This is the fixed upper skin of a patrol robot, between the lower tub and a lift-off hood. It sheds rain and gives the hood a sill to seal on. Yearly need: 40.

Datum: ground under the rear axle, x right, y forward, z up, in mm.
- Tub rim at z 474; lap over it by at least 10
- Behind the tub, from y 44 back, a tail pan closes the underside; its edge rises from (±298, 41, 458) to (±143, −88, 508), and the skin is trimmed just outside it
- Fixing points: M5 threads in rails, top z 480.5, in two rows from (±326, 440) to (±239, 970), five screws and one stud each
- Mast plate top z 598.5; a mast foot Ø93 passes at (0, 85), and its O-ring needs a skin 3.5 to 4 thick
- M12 antenna studs at (±148, 135) and (±129, 18)
- Two batteries lift out: x up to ±247, y 319 to 669

Keep within 800 mm width, y −95 to 1145. The frame is aluminium; temperature runs from −30 to +40 °C, in sun and jets.

A broad, shallow skin with one open side can be formed over a single cheap mould. I use 4 mm ASA for its resistance to sun. It draws to about 3.5 mm, which keeps the deck inside the O-ring's range.

At the back the deck lies at z 602. Forward of that the skin drops to a sill at z 484. A router opens the hatch from y 216 to 1112, wide enough for the batteries. It leaves a sill about 50 mm wide at mid-length for the hood's seal. The skirt ends at z 462, a 12 mm lap.

Plastic shrinks more than the frame. Over half a screw row, 265 mm × 72 × 10⁻⁶ × 50 K = 0.95 mm, for which 7 mm holes would do. But the antennas and the mast hold the shell too. From the rear antennas to the front screws, 952 mm × 72 × 10⁻⁶ × 50 K = 3.4 mm. With 15 mm holes for the antennas and 7 mm for the M5 screws there would be only 1.5 + 1 = 2.5 mm. The shell would bind by 0.9 mm at −30 °C and could crack at a hole.

The M5 holes are therefore 9 mm and the antenna holes 16 mm, which gives 2 + 2 = 4 mm. Across the body the movement can reach 1.3 mm, which is within the 2 mm. The mast hole is 96 mm and takes 1.5 mm of the 3.2 mm between mast and front screws. Those screws see the other 1.7 mm and 0.9 mm sideways, together √(1.7² + 0.9²) = 1.9 mm of their 2 mm. The screws need washers of 15 mm, which still cover the edge of a hole by 1 mm when it has moved by 2 mm.

The model, in CadQuery:

```python
"""Upper shell."""

import math
import cadquery as cq

MAST_Y = 85
DECK_Z = 602
BELT_Z = 462
SILL_Z = 484
WALL = 3.5
TAIL_Y = -88
PROW_Y = 1140
UPPER_FORM = (
    [[(0, TAIL_Y, DECK_Z), (126, TAIL_Y, DECK_Z), (157, TAIL_Y, 484), (161, TAIL_Y, BELT_Z)],
     [(0, -70, DECK_Z), (129, -70, DECK_Z), (163, -72, 484), (168, -74, BELT_Z)],
     [(0, 10, DECK_Z), (156, 10, DECK_Z), (308, 34, 480), (315, 28, BELT_Z)],
     [(0, 110, DECK_Z), (180, 110, DECK_Z), (335, 150, 484), (339, 148, BELT_Z)],
     [(0, 198, DECK_Z), (191, 198, DECK_Z), (348, 342, 488), (352, 335, BELT_Z)],
     [(0, 330, SILL_Z), (190, 335, SILL_Z), (356, 380, SILL_Z), (358, 380, BELT_Z)],
     [(0, 560, SILL_Z), (200, 560, SILL_Z), (386, 560, SILL_Z), (388, 560, BELT_Z)],
     [(0, 690, SILL_Z), (200, 690, SILL_Z), (389, 689, SILL_Z), (391, 690, BELT_Z)],
     [(0, 755, SILL_Z), (200, 755, SILL_Z), (368, 755, SILL_Z), (370, 756, BELT_Z)],
     [(0, 925, SILL_Z), (140, 925, SILL_Z), (296, 926, SILL_Z), (298, 927, BELT_Z)],
     [(0, 1080, SILL_Z), (90, 1080, SILL_Z), (240, 1081, SILL_Z), (242, 1082, BELT_Z)],
     [(0, PROW_Y, SILL_Z), (50, PROW_Y, SILL_Z), (184, PROW_Y, SILL_Z), (187, PROW_Y, BELT_Z)]],
    [(0.5, 0.08), (0.15, 0.3), (0.5, 0.1), (0.08, 0.15), (0.25, 0.14), (0.5, 0.3), (0.18, 0.15), (0.2, 0.4), (0.5, 0.5), (0.3, 0.6)],
    [(0.5, 0.5), (0.07, 0.1), (0.025, 0.4)], 12)
LOFT_STEPS = 12


def both(points):
    """Points and their mirror images across x = 0."""
    return [(s * p[0], *p[1:]) for p in points for s in (1, -1)]


def symmetric(half):
    """A closed outline from its right half."""
    return [*half, *((-p[0], *p[1:]) for p in half[::-1] if p[0])]


def outline(corners):
    """A sketch through corners (x, y), or (x, y, radius) where they are rounded."""
    if sum(a[0] * b[1] - a[1] * b[0] for a, b in zip(corners, [*corners[1:], corners[0]])) < 0:
        corners = corners[::-1]
    sketch = cq.Sketch().polygon([c[:2] for c in [*corners, corners[0]]])
    for corner in corners:
        if len(corner) > 2:
            x, y, radius = corner
            sketch = sketch.vertices(cq.selectors.NearestToPointSelector((x, y, 0))).fillet(radius).reset()
    return sketch


def thirds(a, b):
    return [(a * 2 + b) / 3, (a + b * 2) / 3]


def blend(corners, soft, least=0.0):
    """A line through corners, each rounded over its shares (before, after) of the sides, and over least mm: the ends and thirds of its spans, as (point, direction)."""
    out, used = [(corners[0], corners[1] - corners[0])], 0
    for a, b, c, (before, after) in zip(corners, corners[1:], corners[2:], soft):
        before, after = max(before, least / (a - b).Length if least else 0), max(after, least / (c - b).Length if least else 0)
        start, end = b + (a - b) * before, b + (c - b) * after
        if used + before < 0.999:
            out += [(p, b - a) for p in (*thirds(out[-1][0], start), start)]
        out += [(start * (1 - t) ** 2 + b * 2 * t * (1 - t) + end * t ** 2, (b - start) * (1 - t) + (end - b) * t) for t in (1 / 3, 2 / 3, 1)]
        used = after
    return out + [(p, corners[-1] - corners[-2]) for p in (*thirds(out[-1][0], corners[-1]), corners[-1])]


def run_to(line, first, last):
    """A line of spans with its two straight ends drawn to other points."""
    return [first, *thirds(first, line[3]), *line[3:-3], *thirds(line[-4], last), last]


def cut_at(line, y0, y1):
    """A line whose ends lie at y0 and y1."""
    return run_to(line, *(q + (p - q) * ((y - q.y) / (p.y - q.y)) for p, q, y in ((line[0], line[3], y0), (line[-1], line[-4], y1))))


def sections(form, inset=0.0):
    """A form's sections from rim to rim, inset under its skin. They end level with the rim."""
    rows, along, across, least = form
    rows = [[cq.Vector(-x, y, z) for x, y, z in row[:0:-1]] + [cq.Vector(*p) for p in row] for row in rows]
    soft = [s[::-1] for s in across[:0:-1]] + list(across)
    up = math.copysign(1, rows[1][len(across)].z - rows[1][0].z)
    rim, lines = rows[0][0].z, []
    for column in zip(*(blend(row, soft, least) for row in rows)):
        points, ways = (blend(part, along) for part in zip(*column))
        lines.append([(p - u.cross(v).normalized() * (inset * up), u) for (p, v), (u, _) in zip(points, ways)])
    cuts = [run_to([p for p, _ in row], *(p + u * ((rim - p.z) / u.z) for p, u in (row[0], row[-1]))) for row in zip(*lines)]
    return list(zip(*(cut_at(line, rows[0][0].y, rows[-1][0].y) for line in zip(*cuts))))


def poles(a, b, c, d):
    """The control points of the curve through four points."""
    return [a, (b * 18 + d * 2 - a * 5 - c * 9) / 6, (c * 18 + a * 2 - d * 5 - b * 9) / 6, d]


def point_on(curve, t):
    """The point at t of the curve with these control points."""
    a, b, c, d = curve
    return a * (1 - t) ** 3 + b * (3 * t * (1 - t) ** 2) + c * (3 * t ** 2 * (1 - t)) + d * t ** 3


def ring(loop):
    """The closed wire through a section's points."""
    points = [*loop, loop[0]]
    return cq.Wire.assembleEdges([cq.Edge.makeBezier(poles(*points[k:k + 4])) for k in range(0, len(loop), 3)])


def lofted(loops):
    """The solid through closed sections."""
    faces = [cq.Face.makeFromWires(ring(loop)) for loop in (loops[0], loops[-1])]
    for k in range(0, len(loops) - 1, 3):
        curves = [poles(*line) for line in zip(*loops[k:k + 4])]
        rings = [ring([point_on(curve, i / LOFT_STEPS) for curve in curves]) for i in range(LOFT_STEPS + 1)]
        # Only the four-sided skin faces are kept, not the ends of each span.
        faces += [face for face in cq.Solid.makeLoft(rings).Faces() if len(face.Edges()) == 4]
    return cq.Solid.makeSolid(cq.Shell.makeShell(faces)).fix()


def shell(form, wall):
    """A form as an open shell of even wall."""
    return lofted([[*a, *thirds(a[-1], b[-1]), *b[::-1], *thirds(b[0], a[0])] for a, b in zip(sections(form), sections(form, wall))])


ANTENNAS = both([(148, 135), (129, 18)])
SILL_LINE, SILL_SCREW_Y, CATCH_Y = [(315, 380), (347, 560), (350, 680), (204, 1063)], (440, 540, 740, 850, 970), 640
FACE_Y = 1110


def on_sill(y):
    """The point of the sill line at y."""
    (x0, y0), (x1, y1) = next(pair for pair in zip(SILL_LINE, SILL_LINE[1:]) if y <= pair[1][1])
    return round(x0 + (x1 - x0) * (y - y0) / (y1 - y0)), y


SILL_SCREWS, CATCH_AT = [on_sill(y) for y in SILL_SCREW_Y], on_sill(CATCH_Y)
HATCH_BACK, HATCH_RADII = (176, 216, 20), (40, 200, 100, 40)
HATCH = symmetric([HATCH_BACK, *((x - 11, y, r) for (x, y), r in zip(SILL_LINE, HATCH_RADII)), (176, FACE_Y + 2, 14)])
TAIL_TRIM = [(145, TAIL_Y - 24), (149, -75, 22), (175, -56), (212, -31), (259, -1), (292, 19), (308, 34), (345, 70), (345, TAIL_Y - 24)]
MAST_HOLE_D = 96
# The holes are wide: from the rear antennas to the front screws the shell shrinks 3.4 mm more than the frame.
UPPER_SHELL_HOLES = [(DECK_Z, 16, ANTENNAS), (SILL_Z, 9, both([*SILL_SCREWS, CATCH_AT]))]


def through(z, d, points):
    """Holes through a shell, begun clear of its skin."""
    return cq.Workplane("XY", origin=(0, 0, z + 1)).pushPoints(points).circle(d / 2).extrude(-(WALL + 2))


def upper_shell_cuts():
    tail = cq.Workplane("XY").placeSketch(outline(TAIL_TRIM)).extrude(900)
    hatch = cq.Workplane("XY").placeSketch(outline(HATCH)).extrude(900)
    mast = cq.Workplane("XY").center(0, MAST_Y).circle(MAST_HOLE_D / 2).extrude(900)
    return [tail, tail.mirror("YZ"), hatch, mast]


result = cq.Workplane(obj=shell(UPPER_FORM, WALL))
for tool in [*upper_shell_cuts(), *(through(*holes) for holes in UPPER_SHELL_HOLES)]:
    result = result.cut(tool, clean=False)
```
